A wheel of a wire-running robot turns on a 15 mm axle in two sealed ball bearings, 15 x 32 x 9 mm. Something must hold their inner rings apart while a nut clamps them against the axle's shoulder.

- The facing sides of the bearings are 28 mm apart. The outer rings are kept apart by the same 28 mm, so any difference in length loads the balls.
- The inner ring's side face ends at 20.4 mm diameter. Beyond it lies the seal, which must not be touched.
- The axle measures 15.006 mm.
- The nut clamps with up to 4 kN.
- It turns with the axle, inside a fixed sleeve of at least 26 mm bore.
- 40 a year.

This is a plain sleeve, turned from 6061-T6 bar. Its length, 28 mm, is what matters: with the outer rings spaced equally, the nut can be tightened hard without loading the balls. Ordinary turning holds 28 mm only to ±0.1 mm, so the two spacings could differ by 0.2 mm and the nut would load the balls after all. This sleeve and the one between the outer rings must therefore be faced to the same length within 0.02 mm.

The bore of 15.1 mm slides over the axle with about 0.1 mm of play. The outside is 19.5 mm, just under the inner ring's 20.4, so the sleeve bears on the ring and stays off the seal.

Both ends have 0.3 mm chamfers, so no burr gets between the faces. That leaves a ring from 15.7 to 18.9 mm, or 87 mm². At 4 kN the pressure is 46 MPa, which aluminium of this temper takes without yielding, so steel isn't needed.

The part in CadQuery (millimetres):

```python
"""Inner spacer."""

import cadquery as cq

AXLE_BEARINGS = (-10, -47)

bore = 15.1
outside = 19.5
length = AXLE_BEARINGS[0] - AXLE_BEARINGS[1] - 9
edge = 0.3

result = (
    cq.Workplane("XY")
    .circle(outside / 2)
    .circle(bore / 2)
    .extrude(length)
    .faces("<Z or >Z")
    .edges()
    .chamfer(edge)
)
```
